- The part surrounds the crucible of a gold melting furnace, carries its heating coil and catches spilt metal.
- Datum: on the axis, 150 mm below the flange's seat, z up.
- Crucible: 55 mm across, hung from above, bottom at z = 34, heated to 1,150 °C.
- Coil: 1,600 W spiral, 7 mm across, stretched to 3 m round the outside. It peaks near 1,300 °C, and hotter if it cannot shine on the crucible.
- Coil ends: upright 3 mm rods at x = 49, y = ±10, up to z = 17 and z = 147. The longer grows 1.8 mm more than the chamber.
- Thermocouple: 6 mm, from below on the axis, tip at z = 22.6, kept from the metal.
- Beneath: fibre board with a 16 mm hole. Around: fibre, 90 mm bore, notched to x = 58, y = ±26.
- Above: a flange seated at z = 150, with a spigot 72 mm across and 3 mm deep. It bears the 23 N crucible.
- Spill: 2 kg of gold, 116 cm³.
- 3,000 a year.

Heat and thermal shock decide the material: alumina ceramic, in a porous alumina-mullite grade good to 1,500 °C. The pot is slip cast. Groove and holes are cut before firing, and the rim is ground to height.

- The 65 mm bore leaves 5 mm round the crucible.
- Outside, 88 mm across, a helical groove 8 mm deep holds the 7 mm spiral. Twelve wraps at 10.5 mm pitch take up its 3 m.
- Under the groove 3.5 mm of wall remains. 180 holes of 6 mm, in nine wraps, open 26% of it there, so the coil shines on the crucible.
- The two lowest wraps have no holes, and the pot's foot reaches 15 mm below the datum. So the pot holds 123 cm³ under the lowest holes: a full 2 kg spill, with 7 cm³ to spare. With its foot at the datum it would hold 76 cm³, about 1.3 kg, and 40 cm³, about 0.7 kg, would run out through the lowest holes onto the live coil.
- For these 15 mm the neighbours' designers are asked to set the board beneath 15 mm further below the flange, to make the fibre around and the drum 15 mm taller, and to lengthen the rods to 233 and 103 mm and the thermocouple to 97 mm. The lead engineer is asked for a furnace 15 mm taller, 406 mm in all.
- A closed well, 10 mm inside, keeps metal off the thermocouple. Its 15 mm foot centres the pot in the board.
- Tabs just below the coil and at the rim hold the rods in 4 mm holes, where the long one can slide.
- A 74 mm recess in the rim centres the flange.

The part in build123d (millimetres):

```python
"""Chamber."""

from math import radians, sin, tan
from build123d import *

CHAMBER_D, CHAMBER_BORE, CHAMBER_H, CHAMBER_DOWN = 88, 65, 150, 15  # a pot, whose foot reaches below the datum to catch a full spill
CHAMBER_FLOOR = 5 - CHAMBER_DOWN  # height of its floor, which is 5 thick
WELL_D, WELL_H, WELL_WALL = 15, 30, 2.5  # blind well for the thermocouple
PILOT_H = 8
SEAT_D, SEAT_H = 74, 4  # rebate in its rim for the flange
TAB, TAB_R, TAB_T = (56, 34), 6, 6  # tabs below its coil and at its rim, which anchor the terminal rods
WIRE_D, ARBOR_D = 1.2, 4.6  # 22.6 m of FeCrAl at 1.34 ohm/m when hot: 30 ohm, 7.3 A, 1,600 W, 1.9 W/cm2
SPIRAL_D = ARBOR_D + 2 * WIRE_D
WRAPS, COIL_PITCH, COIL_UP = 12, 10.5, 11
GROOVE_R, GROOVE_DEPTH, GROOVE_DRAFT = 3.7, 8, 5  # deeper than the spiral, whose turns take up its growth
GROOVE_ROOT = CHAMBER_D / 2 - GROOVE_DEPTH
PORT_D, PORTS, PORT_WRAPS = 6, 20, range(2, WRAPS - 1)  # holes in each of these wraps, through which the coil shines on the crucible
COIL_R = GROOVE_ROOT + SPIRAL_D / 2
LEADS = [(49, -10), (49, 10)]
TUBE_BORE = 4
UP = (Align.CENTER, Align.CENTER, Align.MIN)


def radial(angle, r, z):
    """A place on a round wall, its z pointing outward."""
    return Rot(0, 0, angle) * Pos(r, 0, z) * Rot(0, 90, 0)


apex, out = GROOVE_ROOT + GROOVE_R - GROOVE_R / sin(radians(GROOVE_DRAFT)), CHAMBER_D / 2 + 1
half = (out - apex) * tan(radians(GROOVE_DRAFT))
with BuildPart() as groove:
    with BuildSketch(Plane.XZ) as section:
        Polygon((apex, 0), (out, -half), (out, half), align=None)
        fillet(section.vertices().sort_by(Axis.X)[0], GROOVE_R)
    sweep(path=Helix(COIL_PITCH, COIL_PITCH, COIL_R, mode=Mode.PRIVATE), is_frenet=True)
with BuildPart() as chamber:
    with Locations((0, 0, -CHAMBER_DOWN)):
        Cylinder(CHAMBER_D / 2, CHAMBER_DOWN + CHAMBER_H, align=UP, rotation=(0, 0, 180))
    with Locations(*[(0, 0, COIL_UP + COIL_PITCH * i) for i in range(WRAPS)]):
        add(groove.part, mode=Mode.SUBTRACT)
    with BuildSketch(Plane.XY, Plane.XY.offset(CHAMBER_H - TAB_T)):
        RectangleRounded(*TAB, TAB_R, align=(Align.MIN, Align.CENTER))
        with Locations(*LEADS):
            Circle(TUBE_BORE / 2, mode=Mode.SUBTRACT)
    extrude(amount=TAB_T)
    with Locations((0, 0, CHAMBER_H)):
        CounterBoreHole(CHAMBER_BORE / 2, SEAT_D / 2, SEAT_H, CHAMBER_H - CHAMBER_FLOOR)
    with Locations((0, 0, -CHAMBER_DOWN - PILOT_H)):
        Cylinder(WELL_D / 2, PILOT_H + CHAMBER_DOWN + WELL_H, align=UP)
        Hole(WELL_D / 2 - WELL_WALL, PILOT_H + CHAMBER_DOWN + WELL_H - WELL_WALL)
    fillet(chamber.edges().filter_by(GeomType.CIRCLE).filter_by_position(Axis.Z, CHAMBER_FLOOR, CHAMBER_FLOOR), WELL_WALL)
    fillet(chamber.edges().filter_by(GeomType.CIRCLE).filter_by_position(Axis.Z, WELL_H, WELL_H), WELL_WALL)
    chamfer(chamber.edges().group_by(Axis.Z)[0], 0.8)
    turns = [wrap + (i + 0.5) / PORTS for wrap in PORT_WRAPS for i in range(PORTS)]
    with Locations(*[radial(360 * turn, GROOVE_ROOT, COIL_UP + COIL_PITCH * turn) for turn in turns]):
        Hole(PORT_D / 2, GROOVE_DEPTH / 2)

result = chamber.part
```
